Hot air from a diesel engine's turbocharger has to reach its charge cooler through a rigid pipe, made 150 times a year and designed for 250 °C and 4 bar. The datum is the centre of the pipe's end at the cooler, looking level toward the engine: a flexible hose for 88.9 mm pipe grips the first 50 mm and pushes the pipe toward the engine with about 2.5 kN, and the other end, 1027 mm ahead, 490 mm to the left and 157 mm lower, points straight ahead again and meets the back of a flange on the engine, which alone carries the pipe. A fan shroud lies 90 mm below the starting axis for the first 60 mm, and exhaust lagging passes 98 mm above it.

The ends are parallel but offset sideways and downward, so I bend one tube instead of welding elbows, and nothing inside disturbs the air. It is 304 stainless: no paint to burn at 250 °C and no rust for the engine to swallow.

There are three bends, of about 35, 40 and 60 degrees, all at 133 mm radius, 1.5 times the diameter, so that one die makes them. The first straight is 138 mm long, so the hose's 50 mm sit on round, unbent tube. It starts level and clears the shroud by 45 mm.

The hose's push sets the wall, not the pressure. It acts 515 mm off the flange's axis, and on a wall of 5 mm it gives 2500 x 515 / 26,200 = 49 MPa in straight tube. The pressure adds a hoop stress of only 0.4 x 78.9 / 10 = 3 MPa.

The bend next to the flange needs all of that wall. A bend flattens under the push, which raises the stress there by 0.9 / (5 x 133 / 42²)^(2/3) = 1.7 times, to about 85 MPa, and 304 yields at about 120 MPa at 250 °C. A wall of 3.2 mm would do for straight tube, at 72 MPa, but its bend would see 2.4 times as much, about 170 MPa.

The hose fixes the outside, so the wall grows inward and leaves a bore of 78.9 mm. I ask the flange's designer to taper the flange's bore from 82.5 mm at the engine to 78.9 mm at the tube, so that the air meets no step.

The part in build123d (millimetres):

```python
"""Near hot charge pipe."""

from functools import cache
from build123d import *

CRANK_Z = 950
FAN_Z = 1380
COOLER_X = 1250
ENGINE_X = 2380
INTAKE_AT = (680, 250)
INTAKE_FACE = 66
INTAKE_BLOCK_T = 48
BOOST_AT = (190, 988)
BOOST_FACE = 220
THERMOSTAT_OUTLET = (-260, 0, 785)
PUMP_INLET = (-125, -430, 85)
CORE_D = 220
CORE_H = 1280
HEADER_H = 150
CHARGE_Y = INTAKE_AT[0]
STUB_RISE, STUB_L = (CORE_H + HEADER_H) / 2, 100
STUB_X = COOLER_X + CORE_D / 2 + STUB_L
HOT_D, COLD_D, WATER_D = 88.9, 127, 101.6
PIPE_WALL = {HOT_D: 5, WATER_D: 3.6, COLD_D: 4.5}  # the hot pipe's bends flatten under the hose's push
PIPE_GAP = 100
SLEEVE_GAP = 10
COLLAR_T = 12
GASKET_T = 1
X = Vector(1, 0, 0)
Z = Vector(0, 0, 1)
CUT = Mode.SUBTRACT


def pipe(points, diameter, radius, wall=0, mode=Mode.ADD):
    """A bent rod or tube through the corners of its centre line."""
    with BuildLine() as path:
        FilletPolyline(*points, radius=radius)
    with BuildSketch(Plane(tuple(points[0]), z_dir=Vector(points[1]) - Vector(points[0]))) as section:
        Circle(diameter / 2)
        if wall:
            Circle(diameter / 2 - wall, mode=CUT)
    sweep(section.sketch, path.wire(), mode=mode)


def on_engine(x, y, z):
    return Vector(ENGINE_X + x, y, CRANK_Z + z)


PIPE_X = STUB_X + PIPE_GAP
HIGH_STUB, LOW_STUB = FAN_Z + STUB_RISE, FAN_Z - STUB_RISE
HOT_ROUTE = [(PIPE_X, CHARGE_Y, HIGH_STUB), (1740, CHARGE_Y, HIGH_STUB), on_engine(-175, 355, HIGH_STUB - CRANK_Z), on_engine(-45, *BOOST_AT), on_engine(BOOST_FACE - GASKET_T - COLLAR_T, *BOOST_AT)]
COLD_ROUTE = [(PIPE_X, CHARGE_Y, LOW_STUB), (1830, CHARGE_Y, LOW_STUB), on_engine(-290, *INTAKE_AT), on_engine(INTAKE_FACE - INTAKE_BLOCK_T - GASKET_T - COLLAR_T, *INTAKE_AT)]
TOP_ROUTE = [(PIPE_X, 0, HIGH_STUB), (1836, 0, HIGH_STUB), on_engine(THERMOSTAT_OUTLET[0] - 172, *THERMOSTAT_OUTLET[1:]), on_engine(*THERMOSTAT_OUTLET) - X * SLEEVE_GAP]
BOTTOM_ROUTE = [(PIPE_X, PUMP_INLET[1], LOW_STUB), (ENGINE_X + PUMP_INLET[0], PUMP_INLET[1], LOW_STUB), on_engine(*PUMP_INLET) - Z * (GASKET_T + COLLAR_T)]


def pipe_radius(d):
    return round(1.5 * d)


@cache
def make_pipe(name):
    """A mandrel-bent pipe; its origin is its end at the cooler."""
    route, d = {"hot": (HOT_ROUTE, HOT_D), "cold": (COLD_ROUTE, COLD_D), "top": (TOP_ROUTE, WATER_D), "bottom": (BOTTOM_ROUTE, WATER_D)}[name]
    with BuildPart() as tube:
        pipe([Vector(p) - Vector(route[0]) for p in route], d, pipe_radius(d), PIPE_WALL[d])
    return tube.part


piece = make_pipe("hot")
plane = Plane.XZ

result = mirror(piece, about=plane)
```
